- Closes the sloping side of a robot's connector box, and carries the plugs and a circuit board.
- Datum: the point on the sharp edge of the slope's front bend that is level with the underside of the box's floor (the sheet runs on 12 mm below it); x level toward the back, y up the slope, in mm.
- Opening: corners (20, 20), (268, 20), (178, 222), (−20, 222). A flat rubber gasket lies round it.
- M4 threads in the wall: (14, 10), (148, 10), (282, 10), (184, 232), (76, 232), (−31, 232).
- Panel connectors: M40 at (140, 88), M20 at (100, 186).
- Board inside, centred on (44, 122), on four Ø4.2 press-in standoffs at ±22 and ±59.
- M6 earth stud at (215, 52).
- M4 fixing points for outside cable brackets: (16, 191), (17, 165), (23, 122), (27, 101), (165, 166), (171, 122), (176, 28).
- Dust and spray, IP53. 200 a year.

Everything this lid carries can be pressed or screwed into a flat sheet, so it needs no bends: it is laser-cut from 2 mm S235 and painted.

The outline follows the opening and overlaps it by about 17 to 18 mm on every side. That gives the gasket a continuous land and leaves room for the six Ø4.5 screw holes outside the opening.

The connector holes are 40.5 and 20.5 mm, half a millimetre over their threads. The seven bracket points are 5.4 mm holes for M4 clinch nuts, since 2 mm of sheet holds too few turns of an M4 thread. The four standoff holes are reamed to 4.2 mm after cutting, because a press fit needs a truer hole than the laser leaves. A 6 mm hole takes the earth stud. The gasket parts the lid from the box, so the lid relies on this stud for its earth: the stud, and a 14 mm circle round it on the inside, are masked when the lid is painted, to give the 12 mm ring terminal bare metal.

CAD program (FreeCAD, mm):

```python
"""Box lid."""

import FreeCAD as App
import Part
from FreeCAD import Vector


def through(at, d, thick):
    return [Part.makeCylinder(d / 2, thick, Vector(x, y, 0)) for x, y in at]


LID_EDGE = [(6, 2, 4), (296, 2, 4), (190, 240, 4), (-42, 240, 4)]
LID_SCREWS = [(14, 10), (148, 10), (282, 10), (184, 232), (76, 232), (-31, 232)]
LID_OUTLETS = [((140, 88), 40), ((100, 186), 20)]
BOARD_AT = (44, 122)
BOARD_HOLES = [(x * 22, y * 59) for x in (1, -1) for y in (1, -1)]
BRACKET_SCREWS = [(16, 191), (17, 165), (23, 122), (27, 101), (165, 166), (171, 122), (176, 28)]  # in the lid, for the brackets of the floor cables
CLINCH_HOLE = 5.4
LID_STUD = (215, 52)
LID_THICK = 2
STANDOFFS = [(BOARD_AT[0] + x, BOARD_AT[1] + y) for x, y in BOARD_HOLES]

work = through(LID_SCREWS, 4.5, LID_THICK)
work += through(BRACKET_SCREWS, CLINCH_HOLE, LID_THICK)
work += through([LID_STUD], 6, LID_THICK)
for at, d in LID_OUTLETS:
    work += through([at], d + 0.5, LID_THICK)
work += through(STANDOFFS, 4.2, LID_THICK)

corners = [Vector(x, y, 0) for x, y, radius in LID_EDGE]
face = Part.Face(Part.makePolygon(corners + corners[:1]))
plate = face.extrude(Vector(0, 0, LID_THICK))
for x, y, radius in LID_EDGE:
    middle = Vector(x, y, LID_THICK / 2)
    plate = plate.makeFillet(radius, [e for e in plate.Edges if e.CenterOfMass.distanceToPoint(middle) < 0.01])

result = plate.cut(work)
Part.show(result)
```
